A small robot's gearmotor lies on its plastic floor and needs holding down. Datum: floor surface midway between two M2 screw holes at y ±9.1; x points outward to the wheel. The screws are 6 mm long and come from below through 2.3 mm of floor.

The motor is 12 mm wide, from z 0.7 to 10.7, its gearbox face at x 13. It rests on ribs from x −10.5 to 6.5. The gearbox is open between two plates from x 4.8 to 7.1. Floor pegs, 1.8 mm across and 2.6 mm high, stand at x −4.4, y ±9.1.

A circuit board passes 4.1 mm above the floor, with a 16 mm wide notch for motor and bracket. Beyond x 3.4 the floor curves up, to z 2.4 at x 8.5. A post that carries the board, 4.7 mm across at the floor, stands at x −2, y 14.5 beside one wheel and y −14.5 beside the other.

The wheel can push up with 47 N at x 19, and the motor mustn't creep along its axis. 40,000 a year.

The push at the wheel tips the motor about the inner end of its ribs and lifts it against the outer end of the bracket's roof, at x 7.9, with 47 × 29.5 / 18.4 = 75 N. A moulded ABS saddle with 1.5 mm walls, thinned to 1 mm where the nuts pass down, takes that over the motor's full width and fits the 16 mm notch.

It starts 0.25 mm above the floor, and the screws draw that gap shut, which clamps the motor. The bracket heels on its inner end, so the screws share 75 × 14.9 / 7 = 160 N. Threads cut in ABS would be a poor match for that, so steel M2 nuts are pressed into hexagonal traps in the ears, on 1.4 mm of plastic. The ears are 3.2 mm high and pass under the board. At 7 mm across they would run 0.08 mm into the board's post: the radii of 3.5 and 2.34 mm need 5.84 mm between centres and have 5.76. So the ears are 6.4 mm across, which leaves a gap of 0.2 mm there and 0.8 mm of plastic at the nuts' corners.

A key 2 mm wide and 0.6 mm deep drops between the gearbox plates and stops creep. Holes fit the floor's pegs, and the lower outer corner is cut away over the curve.

CAD program (CadQuery, mm):

```python
"""Motor bracket. z = 0 is its underside, 0.25 above the floor until the screws draw it down."""

import math
import cadquery as cq

SIDES = (1, -1)
DRAFT = 0.6
SLOPE = math.tan(math.radians(DRAFT))
SHUT_DRAFT = 3.5  # of faces along which one half of a mould shuts on the other
BOTTOM_Z = 9
TRAY_WALL = 2.3
FLOOR_Z = BOTTOM_Z + TRAY_WALL
WHEEL_D = 34
AXLE_Z = WHEEL_D / 2
MOTOR_X = 43  # gearbox face
MOTOR_W = 12
MOTOR_H = 10
GEARBOX_L = 9
PLATE_T = 0.8
MID_PLATE = 5.1
MOTOR_SCREW_X = 30
MOTOR_SCREWS_APART = 18.2
M2_CLEAR = 2.3
BRACKET_Z = FLOOR_Z + 0.25  # the screws draw this gap shut, which clamps the motor on its ribs
BRACKET_KEY = (5, 0.6)  # width, depth
BRACKET_ENDS = (-7, 8.5)  # from the screws
BRACKET_WALL = 1.5
BRACKET_EAR_D = 6.4  # clears the post that carries the board by 0.2
BRACKET_EAR_H = 3.2
NUT_SEAT = 1.4
NUT_AF = 4
NUT_PRESS = 0.08
BRACKET_PEG = (1.8, 2.6, 4.4)  # the tray's pegs: diameter, height, distance inward from the screws


def slab(width, length, z0, z1, draft=DRAFT):
    """A drafted block, width by length at z0, that narrows toward z1."""
    return cq.Workplane("XY", origin=(0, 0, z0)).rect(width, length).extrude(z1 - z0, taper=draft)


BRACKET_ROOF = AXLE_Z + MOTOR_H / 2 - BRACKET_Z


def bracket_body():
    length, height = BRACKET_ENDS[1] - BRACKET_ENDS[0], BRACKET_ROOF + BRACKET_WALL
    return (
        slab(2 * length, MOTOR_W + 2 * BRACKET_WALL + 0.3, 0, height)
        .intersect(slab(length, 2 * MOTOR_W, 0, height, SHUT_DRAFT))
        .translate((sum(BRACKET_ENDS) / 2, 0, 0))
        .faces(">Z")
        .edges("|X")
        .fillet(1.5)
    )


def bracket_room():
    """The motor's tunnel, and the corner that clears the tray's round edge."""
    corner = (
        cq.Workplane("XZ")
        .polyline([(3, -1), (BRACKET_ENDS[1] + 1, -1), (BRACKET_ENDS[1] + 1, 4.5)])
        .close()
        .extrude(MOTOR_W, both=True)
    )
    return slab(40, MOTOR_W + 0.04 + 2 * (BRACKET_ROOF + 1) * SLOPE, -1, BRACKET_ROOF).union(corner)


ears = [(0, s * MOTOR_SCREWS_APART / 2) for s in SIDES]
key = GEARBOX_L - MID_PLATE - 2 * PLATE_T
peg_d, peg_h, inward = BRACKET_PEG

bracket = bracket_body().union(
    cq.Workplane("XY")
    .slot2D(MOTOR_SCREWS_APART + BRACKET_EAR_D, BRACKET_EAR_D, 90)
    .extrude(BRACKET_EAR_H, taper=DRAFT)
)

# lugs for the tray's pegs
lug_d = peg_d + 2.2
pegs = [(-inward, y) for _, y in ears]
bracket = (
    bracket.union(
        cq.Workplane("XY", origin=(-inward, 0, 0))
        .slot2D(MOTOR_SCREWS_APART + lug_d, lug_d, 90)
        .extrude(peg_h, taper=DRAFT)
    )
    .cut(cq.Workplane("XY").pushPoints(pegs).circle(peg_d / 2 + 0.05).extrude(BRACKET_ROOF + 2))
    .cut(cq.Workplane("XY").pushPoints(pegs).circle(peg_d / 2 + 0.35).extrude(0.3, taper=45))
    .cut(bracket_room())
)

# the key drops between two plates of the gearbox
key_x = MOTOR_X - MOTOR_SCREW_X - MID_PLATE - PLATE_T - key / 2
bracket = bracket.union(
    cq.Workplane("XY", origin=(key_x, 0, BRACKET_ROOF - BRACKET_KEY[1]))
    .box(key - 0.3, *BRACKET_KEY, centered=(True, True, False))
)

# ISO 4032 M2 nuts are pressed into these traps, whose mouths lead them in
across_corners = 1 / math.cos(math.radians(30))  # of a hexagon that is 1 across its flats
bracket = bracket.cut(
    cq.Workplane("XY", origin=(0, 0, NUT_SEAT))
    .pushPoints(ears)
    .polygon(6, (NUT_AF - NUT_PRESS) * across_corners)
    .extrude(BRACKET_EAR_H - NUT_SEAT)
)
mouth_af = NUT_AF + 0.04
mouth_top_af = mouth_af + 2 * BRACKET_ROOF * math.tan(math.radians(0.5))
for x, y in ears:
    bracket = bracket.cut(
        cq.Workplane("XY", origin=(x, y, BRACKET_EAR_H - 0.3))
        .polygon(6, mouth_af * across_corners)
        .workplane(offset=BRACKET_ROOF)
        .polygon(6, mouth_top_af * across_corners)
        .loft()
    )
bracket = bracket.cut(
    cq.Workplane("XY").pushPoints(ears).circle(M2_CLEAR / 2).extrude(NUT_SEAT)
)

result = bracket
```
